- Job: takes torque from a hardened steel wheel and drives the brass output gear of a small servo.
- Turns on a fixed hardened pin, Ø1.99 mm, at up to 215 rpm.
- Along the pin from its upper end (z 0, against a brass bush): the steel wheel, 2 mm thick, sits at z 0.25 to 2.25 mm. The output gear's teeth lie at z 2.8 to 8.3. Another gear begins at z 8.55.
- Output gear: 33 teeth, module 0.5, shift −0.2, 10.85 mm away; reduction 3.3:1.
- The steel wheel must be fixed for good, and its hole can be cut to suit.
- Peak torque 0.61 N m before losses, 259 N at the teeth.
- Greased; 50,000 a year.

A reduction of 3.3 from 33 teeth leaves ten. Ten plain teeth would be undercut, so a shift of +0.4 thickens their roots; the tip diameter is 6.4 mm.

0.61 N m is a lot for a smooth press fit on so small a part. I run the teeth through under the wheel, turned down there to 5.6 mm stubs. The wheel's hole has the same form, so teeth carry the torque. The wheel stops on a shoulder at z 2.25, and the stubs' ends are staked over it round a 4 mm hub that takes the thrust.

Staking needs soft steel. 16MnCr5 at about 170 HB upsets cold, and as drawn bar yields at about 400 MPa, against some 300 estimated at the roots. Against brass it needs no hardening.

Pressing and staking squeeze the bore. It is reamed to 2.00 mm but opened to 2.1 under the wheel, and runs on the 5.9 mm beyond.

CAD program (build123d, mm):

```python
"""Third pinion, drawn upside down: z = 0 is its upper end in the servo, and z runs down from there."""

from math import acos, atan, cos, pi, radians, sin, sqrt, tan
from build123d import *

FRONT_SEAM = 28.5
WELL_DEPTH = 3
DECK_TOP = FRONT_SEAM - WELL_DEPTH
LEAD_IN = 0.3
STAGES = {1: (0.3, (10, 0.35, 0.018), (52, -0.35, 0.07)),
          2: (0.3, (12, 0.35, 0.018), (48, -0.35, 0.07)),
          3: (0.3, (12, 0.35, 0.018), (48, -0.35, 0.07)),
          4: (0.5, (10, 0.4, 0.018), (33, -0.2, 0.045))}
PRESSURE_ANGLE = 20
INFEED = 0.024  # of the hob past full depth: it clears the mate's tips, and gives part of the thinning
ROOT_SPREAD, ROOT_RISE = 0.6, 0.07  # where a root's floor turns into its fillet, as shares of the root's half width and height


class Teeth:
    """Involute teeth as a hob cuts them, 2.25 modules deep and the infeed more."""

    def __init__(self, module, count, shift, thinning):
        self.module, self.count, self.shift, self.thinning = module, count, shift, thinning
        self.mesh_r = module * (count / 2 + shift)
        self.tip_d = 2 * (self.mesh_r + module)
        self.root_d = self.tip_d - 4.5 * module - 2 * INFEED
        self.base_d = module * count * cos(radians(PRESSURE_ANGLE))

    def flank(self, steps=4, to_d=None):
        """(radius, half the tooth's angle) from the root's fillet to the tip, or to a smaller diameter."""
        angle = radians(PRESSURE_ANGLE)
        thickness = self.module * (pi / 2 + 2 * self.shift * tan(angle)) - self.thinning
        half = thickness / (self.module * self.count) + tan(angle) - angle
        foot, tip = (tan(acos(self.base_d / d)) for d in (max(self.root_d + 0.6 * self.module, self.base_d), to_d or self.tip_d))
        rolls = [foot + (tip - foot) * k / steps for k in range(steps + 1)]
        return [(self.base_d / 2 * sqrt(1 + t * t), half - t + atan(t)) for t in rolls]


PINION = {k: Teeth(m, *pinion) for k, (m, pinion, wheel) in STAGES.items()}
BORE_D = 2
BUSH_PROUD = 0.2
BREAK = 0.1  # edges of the small turned pieces
HUB_DS = {2: 3, 3: 3, 4: 4}  # by the pinion's stage
STUB_DS = {2: 3.9, 3: 3.9, 4: 5.6}
BORE_RELIEF_D = 2.1  # pressing and staking close a hollow pinion under its wheel, so it runs on the pin only beyond the shoulder
HUB_L, STAKE_T, STAKE_REACH, TOOTH_LEAD_IN = 0.25, 0.15, 0.15, 0.2
END_PLAY, PASS = 0.1, 0.55  # at each face that a gear runs on; between faces of gears that pass each other
WHEEL_1_W, WHEEL_2_W, WHEEL_3_W, OUTPUT_W = 1, 1.3, 2, 5.5
OVERLAP = 0.15  # of a pinion's teeth past its mate's face
GEAR_1_Z = DECK_TOP + BUSH_PROUD + END_PLAY
WHEEL_1_Z = GEAR_1_Z + HUB_L
WHEEL_2_Z = WHEEL_1_Z + WHEEL_1_W + PASS
GEAR_3_Z = WHEEL_2_Z + WHEEL_2_W + PASS
WHEEL_4_Z = GEAR_3_Z + OVERLAP
WHEEL_3_Z = WHEEL_4_Z + OUTPUT_W + PASS
GEARS_TOP = WHEEL_3_Z + WHEEL_3_W + HUB_L
PINION_3_L = GEARS_TOP - GEAR_3_Z
UP = (Align.CENTER, Align.CENTER, Align.MIN)


def polar(r, a):
    return (r * cos(a), r * sin(a))


def level(z):
    return Plane.XY.offset(z)


def tooth_outline(teeth, z=0):
    """A gear's section, one tooth on +X."""
    flank, pitch = teeth.flank(), 2 * pi / teeth.count
    root, (foot, foot_a), (tip, tip_a) = teeth.root_d / 2, flank[0], flank[-1]
    gap = pitch / 2 - foot_a
    hollow = [(foot, gap), (root + ROOT_RISE * (foot - root), ROOT_SPREAD * gap)]
    hollow = [(r, -half) for r, half in hollow] + [(root, 0)] + hollow[::-1]
    with BuildSketch(level(z)) as outline:
        with BuildLine():
            for a in (k * pitch for k in range(teeth.count)):
                for side in (-1, 1):
                    Spline([polar(r, a + side * half) for r, half in flank])
                ThreePointArc(polar(tip, a - tip_a), polar(tip, a), polar(tip, a + tip_a))
                Spline([polar(r, a + pitch / 2 + half) for r, half in hollow])
        make_face()
    return outline.sketch


def stepped_teeth(stage, seat_l, length, staked):
    """A pinion's teeth, turned down to stubs where the wheel sits. Before staking, the stubs run to z = 0 and are chamfered."""
    r, hub, stub = PINION[stage].tip_d / 2, HUB_DS[stage] / 2, STUB_DS[stage] / 2
    head, head_z, shoulder = stub + STAKE_REACH, HUB_L - STAKE_T, HUB_L + seat_l
    end = [(hub, 0), (hub, head_z), (head, head_z), (head, HUB_L), (stub, HUB_L)] if staked else [(stub - HUB_L, 0), (stub, HUB_L)]
    extrude(tooth_outline(PINION[stage]), length)
    with BuildSketch(Plane.XZ) as turned:
        Polygon((0, 0), *end, (stub, shoulder), (r + BREAK, shoulder), (r + BREAK, length - TOOTH_LEAD_IN - BREAK), (r - TOOTH_LEAD_IN, length), (0, length), align=None)
    revolve(turned.sketch, Axis.Z, mode=Mode.INTERSECT)


def pin_bore(length, d=BORE_D):
    """A reamed bore, with the lead-in at z = length, the lower end in the servo."""
    with Locations((0, 0, length)):
        CounterSinkHole(d / 2, d / 2 + LEAD_IN, length, 90)


def bore_relief(seat_l):
    """Opens a pinion's bore from the staked end to the wheel's shoulder."""
    Cylinder(BORE_RELIEF_D / 2, HUB_L + seat_l, align=UP, mode=Mode.SUBTRACT)


staked = True

with BuildPart() as gear:
    stepped_teeth(4, WHEEL_3_W, PINION_3_L, staked)
    pin_bore(PINION_3_L)
    bore_relief(WHEEL_3_W)

result = gear.part
```
